The hob head of a gear hobbing machine is swivelled to the helix angle by a worm drive. Design the worm, which stands upright. Heights are from the swivel axis, in mm.

- Wheel: bronze, 100 teeth, normal module 4, 40 wide, axes 225.6 apart. One turn of the worm moves it by one tooth, right-hand.
- Lower bearing: plain bush, 25 bore less about 0.045 once pressed in, at -80 to -54.
- Upper bearing: fixed support, bore 30, its inner rings at 296 to 362, then a lock nut M30 x 1.5, 12 long.
- Coupling: bore 25, hub at 383 to 414.
- It is fitted from above through a 75 bore, with the wheel in place.
- Torque at the wheel: 640 N m in steady running, 1,930 N m at peak; worm speed 500 rpm.
- It should hold the head at rest until clamps close. They take the cutting force.
- Runs in grease.
- 60 a year.

A single start with this axis distance gives a pitch diameter of 50 mm and a lead of 12.6 mm. The lead angle is 4.6°, so the worm holds the head as long as friction stays above about tan 4.6° = 0.08.

The thread slides on bronze under 1,930 / 0.2 = 9.6 kN at peak. I take 16MnCr5, turned between chuck and centre, its thread chased and then case hardened.

The thread has seven turns, 88 mm in all. Its 58 mm tip passes the 75 mm bore. The shaft beside it is 37 mm, less than the 40 mm root, so the chasing tool runs out freely at both ends.

All thrust goes to the upper support. The shaft steps from 37 to 30 mm there, and the lock nut draws that shoulder against the inner rings.

The lower journal is ground to 24.91 mm, which leaves about 0.045 mm of play in the fitted bush. It is free lengthwise, so the shaft can grow with heat.

The part in build123d (millimetres):

```python
"""Worm with one right-hand start. It stands along z; z = 0 is the face that the upper support is screwed to, 330 above the swivel axis."""

import math
from typing import NamedTuple
from build123d import *

CUT = Mode.SUBTRACT


def span(half, middle=0):
    return middle - half, middle + half


def turned(profile, place=Location(), mode=Mode.ADD):
    """An outline of (radius, z), revolved about the z of place."""
    with BuildSketch(Plane(place * Plane.XZ.location), mode=Mode.PRIVATE) as half:
        Polygon(*profile, align=None)
    revolve(half.sketch, Axis(place), mode=mode)


def steps(start, *lengths):
    """The outline of a stepped shaft or bore from z = start: (diameter, z of its end), ..."""
    ends = [start, *(z for d, z in lengths)]
    return [(0, start), *((d / 2, z) for (d, _), pair in zip(lengths, zip(ends, ends[1:])) for z in pair), (0, ends[-1])]


def eased(outline, size=0.5):
    """An outline with a chamfer on each square outside corner; steps of 2 and less stay sharp."""
    p, new = [Vector(q) for q in outline], []
    hand = sum(a.cross(b).Z for a, b in zip(p, p[1:] + p[:1]))
    for a, b, c in zip(p[-1:] + p, p, p[1:] + p[:1]):
        come, go = (b - a).normalized(), (c - b).normalized()
        square = b.X > 0 and come.cross(go).Z * math.copysign(1, hand) > 0.999 and min((b - a).length, (c - b).length) > max(2.05, 2 * size)
        new += [b - come * size, b + go * size] if square else [b]
    return [(q.X, q.Y) for q in new]


class Support(NamedTuple):  # flanged screw support, and the lock nut, shaft end and coupling that go with it
    bore: float
    square: float
    across: float
    circle: float
    screw: int
    pilot: float
    seat: float
    flange: float
    nut: float
    nut_long: float
    end: float
    end_long: float
    coupling: float
    coupling_long: float
    hub: float


FK30 = Support(30, 93, 117, 95, 10, 75, 32, 30, 45, 12, 25, 38, 66, 83, 31)
COLLAR = 2  # a support's inner rings stand out of its housing


def shaft_end(support):
    """Above the support's seat: the end of the journal, and of the shaft."""
    journal = support.flange + COLLAR + support.nut_long + 2
    return journal, journal + support.end_long


def journal(s):
    """The steps of a shaft from its shoulder through a support."""
    return (s.bore, shaft_end(s)[0]), (s.end, shaft_end(s)[1])


WORM_MODULE = 4
WORM_PITCH_D = 50
WORM_ANGLE = math.degrees(math.asin(WORM_MODULE / WORM_PITCH_D))
WORM_LEAD = math.pi * WORM_MODULE / math.cos(math.radians(WORM_ANGLE))
WORM_RADII = (WORM_PITCH_D / 2 - 1.25 * WORM_MODULE, WORM_PITCH_D / 2 + WORM_MODULE)
worm_gap = lambda r: WORM_LEAD / 2 + (2 * r - WORM_PITCH_D) * math.tan(math.radians(20))
WORM_SEAT, WORM_TURNS, WORM_END = 330, 7, (25, 54, 80)  # above the swivel axis; its lower journal: diameter, from, to below that axis
WORM_SHANK = 37
WORM_PLAY = 0.09


def worm_blank():
    threaded = span(WORM_TURNS * WORM_LEAD / 2, -WORM_SEAT)
    shaft = steps(-WORM_SEAT - WORM_END[2], (WORM_END[0] - WORM_PLAY, 1 - WORM_SEAT - WORM_END[1]), (WORM_SHANK, threaded[0]), (2 * WORM_RADII[1], threaded[1]), (WORM_SHANK, -FK30.seat - COLLAR), *journal(FK30))
    return eased(shaft, 1)


(root, tip), turns = WORM_RADII, WORM_TURNS // 2 + 1
with BuildPart(mode=Mode.PRIVATE) as groove:
    with BuildSketch(Plane.XZ):
        Polygon(*[(r, s * worm_gap(r) / 2) for r, s in ((root, -1), (tip + 1, -1), (tip + 1, 1), (root, 1))], align=None)
    sweep(path=Wire([Edge.make_helix(WORM_LEAD, WORM_LEAD, root)]), is_frenet=True)
with BuildPart() as worm:
    turned(worm_blank())
    for k in range(-turns, turns + 1):
        add(Pos(0, 0, (k - 0.5) * WORM_LEAD - WORM_SEAT) * groove.part, mode=CUT)

result = worm.part
```
